- One of three posts that hold a drone's plastic dome, which twists on and off by hand.
- Datum: top face of a 2 mm hub plate. An M3 x 6 screw comes up through it on the post's axis.
- The dome's flange is 1.6 mm thick and must sit 10 mm above the datum, so that leads and air pass under it.
- The flange drops over the post through a 7.6 mm hole, then turns until a 3.4 mm slot lies round it.
- The dome weighs about 0.2 kg. A 3 g jolt lifts it with 6 N, shared by three posts.
- Mist, dust and daily handling.
- 1,500 a year.

Everything is round about one axis, so the post is turned from 8 mm 6061 bar in one piece.

The 8 mm body is 10 mm tall and its shoulder carries the flange. Above it a 3 mm neck runs in the 3.4 mm slot. The neck is 1.8 mm long for a flange of 1.6 mm, so the dome turns with 0.2 mm to spare and doesn't rattle far.

The head is 7 mm across. It drops through the 7.6 mm hole and then overlaps the slot by 1.8 mm on each side. A 0.8 mm chamfer on top helps the hole find it. The foot is tapped M3, 6 mm deep, and the screw reaches 4 mm into it. The 2 N on each post is nothing for the neck, whose size follows from the slot.

The model, in FreeCAD:

```python
"""Dome stud."""

import FreeCAD as App
import Part
from FreeCAD import Vector

POST_L = 10
STUD_D, STUD_NECK, STUD_GAP, STUD_HEAD, STUD_THREAD = 8, 3, 1.8, (7, 1.5), 6


def turned(points):
    """A solid of revolution about z through (radius, z) points."""
    corners = [Vector(r, 0, z) for r, z in points]
    profile = Part.Face(Part.makePolygon(corners + corners[:1]))
    return profile.revolve(Vector(0, 0, 0), Vector(0, 0, 1), 360)


neck, (head, high), under = STUD_NECK / 2, STUD_HEAD, POST_L + STUD_GAP
stud = turned(((0, 0), (STUD_D / 2, 0), (STUD_D / 2, POST_L), (neck, POST_L), (neck, under), (head / 2, under), (head / 2, under + high - 0.8), (head / 2 - 0.8, under + high), (0, under + high)))
stud = stud.cut(Part.makeCylinder(1.5, STUD_THREAD))  # M3
stud = stud.cut(Part.makeCylinder(1.25, STUD_THREAD + 2))

result = stud
Part.show(result)
```
